A cross-roller bearing in a robot joint must be clamped in its housing, and the gap toward the turning hub sealed, by one part.

From the bearing's upper face as datum: the housing has an M54 x 0.5 thread, whose full form runs from 0.6 to 3.0 mm. The output flange turns above 3.5. The bearing's outer ring is 51 mm outside and about 45.6 mm inside; only this ring may be touched. The hub inside is 46.6 mm across and carries an O-ring of 1 mm cord in a groove with a 45.3 mm root. The O-ring rubs on your part and keeps the grease in.

The arm's tilt loads the bearing with up to 33 N m. The part is tightened from above, with little room for a tool. Six a year.

It is a threaded ring, turned from aluminium 7075, which is stronger than the softer grades where the spanner's pins bear.

The height is 3 mm, flush with the housing and 0.5 mm under the turning flange. Tilt presses on one side of it only, at the peak with about 4 x 33,000 / (3.14 x 51^2) = 16 N on each mm of the rim. The thread's 2.1 mm of full engagement gives some 1.05 mm2 in shear on each mm, so about 15 MPa, which is little for aluminium. The ring goes in with threadlocker, since a single turn back would bring it against the flange.

The bore decides the seal. At 47 mm the O-ring has (47 - 45.3) / 2 = 0.85 mm for its 1 mm cord, a squeeze of 15%: enough to seal, and light enough to turn. The hub runs clear by 0.2 mm all round. The ring also stays outside the bearing's inner parts. A 0.5 mm chamfer at the upper mouth leads the O-ring in when the hub is pushed home.

Two 1.5 mm holes on a 50.5 mm circle take a pin spanner. They are blind, 2 mm deep, so that no grease gets out through them.

CAD program (OpenSCAD, mm):

```openscad
// Large lock ring.

$fn = 192;

race = 51;
ring = 54;
LOCK_W = 3;

seal_bore = race - 4;
// blind in the lock ring, whose bore is the seal's track
SPANNER_HOLE = 1.5;
SPANNER_DEPTH = 2;
spanner_circle = (ring + seal_bore) / 2;

rim_chamfer = 0.3;
bore_chamfer = 0.5;
eps = 0.01;

module half_section() {
    polygon([
        [seal_bore / 2, 0],
        [ring / 2 - rim_chamfer, 0],
        [ring / 2, rim_chamfer],
        [ring / 2, LOCK_W - rim_chamfer],
        [ring / 2 - rim_chamfer, LOCK_W],
        [seal_bore / 2 + bore_chamfer, LOCK_W],
        [seal_bore / 2, LOCK_W - bore_chamfer]
    ]);
}

difference() {
    rotate_extrude() half_section();

    for (a = [0, 180])
        rotate([0, 0, a])
            translate([spanner_circle / 2, 0, LOCK_W - SPANNER_DEPTH])
                cylinder(d = SPANNER_HOLE, h = SPANNER_DEPTH + eps);
}
```
